Design the front flange of a servo motor, 20,000 a year. It bolts the motor to a machine and carries the front bearing. Distances run back from the mounting face.

- Machine: spigot 50 h7 x 2.5 mm, and four M4 bolts on a 70 mm circle at 45°, put in from behind. Nothing else may stand out of the mounting face.
- Housing: 61.75 mm across, its face at 9 mm, with a 55 mm bore and four M3 threads on 52 x 34.6 mm.
- Bearing: 15 x 35 x 11 mm, from 7 to 18 mm, held both ways. It brings 446 N sideways, about 55 N more that turns with the motor's field, and up to 160 N of forward thrust. Its outer ring must not creep.
- Ahead of it, a recess for an optional 15 x 30 x 7 mm shaft seal.
- The insulated winding begins at 24.8 mm.
- Torque: 5.6 Nm.
- IP67 at the housing joint, IP40 at the shaft.

Most of this part is rings inside rings, which a die forms cheaply at 20,000 a year. It is cast in A380, and the fits are turned afterwards.

The bearing seat is 34.97 mm, 0.03 mm tight, because a load that turns would walk a loose outer ring round. A shoulder 2 mm wide takes the forward thrust, and a groove behind the bearing holds a 1.5 mm retaining ring.

The seal recess is 7.7 mm deep. A 1.2 mm lip with a 25 mm hole forms its floor, and stays 0.6 mm clear of the bearing.

Left solid, the metal between recess and spigot would be 10 mm thick and prone to pores. Four pockets core it out from the front, leaving ribs that point at the bolts. A ring-shaped pocket behind does the same between bearing seat and rear spigot.

The rear spigot's groove squeezes a 1.5 mm O-ring to 1.17 mm in the housing. The M3 heads, 3 mm high, sit in counterbores 3.5 mm deep, below the mounting face.

The model, in CadQuery:

```python
"""Flange."""

import math

import cadquery as cq

FLANGE, FLANGE_T, FLANGE_R = 62, 9, 6
SPIGOT_D, SPIGOT_H, SPIGOT_BORE = 50, 2.5, 44
BOLT_CIRCLE, BOLT_D = 70, 4.3
SEAL_D, SEAL_RIM, SEAL_FLOOR, LIP_D, LIP_T = 30, 33.5, 5.2, 25, 1.2  # recess for a 15 x 30 x 7 shaft seal
RIB_AT, POCKET_FLOOR, POCKET_ARC = -1.5, 4.5, 62
TIE_PITCH, TIE_SEAT, COUNTERBORE, CLEAR_M3 = (52, 34.6), 3.5, 6.5, 3.4
PLUG_D, PLUG_L, PLUG_BORE, PLUG_FLOOR, GLAND_AT = 54.96, 6.5, 50.4, 8, 11.5  # rear spigot and its O-ring
FLANGE_DRAFT = 1
GLAND_W = 2
GLAND_DEPTH = 1.15
HUB_D, HUB_END, CIRCLIP_GROOVE, CIRCLIP_T = 42, 21.5, 37, 1.5  # DIN 472 for bore 35
FRONT_BEARING, FRONT_AT = (15, 35, 11), 7  # 6202, fixed
SEAT_GRIP = 0.03


def outline(corners):
    """A polygon; a third number rounds its corner."""
    points = [c[:2] for c in corners]
    sketch = cq.Sketch().polygon(points + points[:1])
    for x, y, r in (c for c in corners if len(c) == 3):
        sketch = sketch.reset().vertices(cq.selectors.NearestToPointSelector((x, y, 0))).fillet(r)
    return sketch.reset()


def turned(*corners):
    """Half a section, from (diameter, z) corners, revolved about Z."""
    section = outline([(d / 2, *rest) for d, *rest in corners])
    return cq.Workplane("XZ").placeSketch(section).revolve(360, (0, 0, 0), (0, 1, 0))


def gland(d, middle):
    """The corners of an O-ring groove in a spigot."""
    front, rear = middle - GLAND_W / 2, middle + GLAND_W / 2
    return (d, front), (d - 2 * GLAND_DEPTH, front), (d - 2 * GLAND_DEPTH, rear), (d, rear)


def flange_cores():
    """Four pockets between the ribs in front; a ring groove and four holes behind."""
    middle = (SEAL_RIM + SPIGOT_BORE) / 4
    half_width = ((SPIGOT_BORE - SEAL_RIM) / 2 - 0.2) / 2
    floor_half = half_width - (POCKET_FLOOR - RIB_AT) * math.tan(math.radians(3))
    arc = (
        cq.Workplane("XZ")
        .polyline([(middle - half_width, RIB_AT), (middle + half_width, RIB_AT),
                   (middle + floor_half, POCKET_FLOOR), (middle - floor_half, POCKET_FLOOR)])
        .close()
        .revolve(POCKET_ARC, (0, 0, 0), (0, 1, 0))
        .rotate((0, 0, 0), (0, 0, 1), -POCKET_ARC / 2)
    )
    round_end = (
        cq.Workplane("XZ")
        .polyline([(middle, RIB_AT), (middle + half_width, RIB_AT),
                   (middle + floor_half, POCKET_FLOOR), (middle, POCKET_FLOOR)])
        .close()
        .revolve(180, (middle, 0, 0), (middle, 1, 0))
        .rotate((0, 0, 0), (0, 0, 1), POCKET_ARC / 2)
    )
    pocket = arc.union(round_end).union(round_end.mirror("XZ")).faces(">Z").edges().fillet(0.8)
    cores = turned((SEAL_RIM - 0.1, -SPIGOT_H - 1), (SPIGOT_BORE + 0.1, -SPIGOT_H - 1),
                   (SPIGOT_BORE - 0.1, RIB_AT), (SEAL_RIM + 0.1, RIB_AT))
    for i in range(4):
        cores = cores.union(pocket.rotate((0, 0, 0), (0, 0, 1), 90 * i))
    groove = turned((HUB_D - 0.8, HUB_END), (HUB_D, PLUG_FLOOR, 1), (SPIGOT_BORE + 1.6, PLUG_FLOOR, 0.5),
                    (SPIGOT_BORE + 2.2, 2.5, 0.6), (PLUG_BORE - 0.6, 2.5, 0.6), (PLUG_BORE + 0.3, HUB_END))
    cone = cq.Solid.makeCone(1.6, 2, 8)
    holes = (
        cq.Workplane("XY", origin=(0, 0, 2.5))
        .rarray(*TIE_PITCH[::-1], 2, 2)
        .eachpoint(lambda loc: cone.moved(loc), useLocalCoordinates=True)
    )
    return cores.union(groove).union(holes)


seat, width = FRONT_BEARING[1] - SEAT_GRIP, FRONT_BEARING[2]
lip, groove, plug_end = SEAL_FLOOR + LIP_T, FRONT_AT + width, FLANGE_T + PLUG_L

plate = (
    cq.Workplane("XY")
    .placeSketch(cq.Sketch().rect(FLANGE, FLANGE).vertices().fillet(FLANGE_R).reset())
    .extrude(FLANGE_T, taper=FLANGE_DRAFT)
    .faces("<Z").edges().chamfer(0.4)
)
spigots = turned((0, -SPIGOT_H), (SPIGOT_D - 0.8, -SPIGOT_H), (SPIGOT_D, 0.4 - SPIGOT_H), (SPIGOT_D, FLANGE_T),
                 (PLUG_D, FLANGE_T), *gland(PLUG_D, GLAND_AT), (PLUG_D, plug_end - 0.5), (PLUG_D - 1, plug_end),
                 (HUB_D, plug_end), (HUB_D, HUB_END), (0, HUB_END))
bore = turned((0, -SPIGOT_H), (SEAL_D, -SPIGOT_H), (SEAL_D, SEAL_FLOOR), (LIP_D, SEAL_FLOOR), (LIP_D, lip),
              (seat - 4, lip), (seat - 4, FRONT_AT), (seat, FRONT_AT), (seat, groove), (CIRCLIP_GROOVE, groove),
              (CIRCLIP_GROOVE, groove + CIRCLIP_T + 0.1), (seat, groove + CIRCLIP_T + 0.1), (seat, HUB_END - 0.4),
              (seat + 0.8, HUB_END), (0, HUB_END))

result = (
    plate.union(spigots)
    .cut(bore)
    .cut(flange_cores())
    # screw holes, drilled from the front of the flange
    .copyWorkplane(cq.Workplane("back"))
    .polarArray(BOLT_CIRCLE / 2, 45, 360, 4)
    .cskHole(BOLT_D, BOLT_D + 1, 90, FLANGE_T)
    .rarray(*TIE_PITCH, 2, 2)
    .hole(CLEAR_M3, FLANGE_T)
    .rarray(*TIE_PITCH, 2, 2)
    .cskHole(COUNTERBORE, COUNTERBORE + 1, 90, TIE_SEAT)
)
```
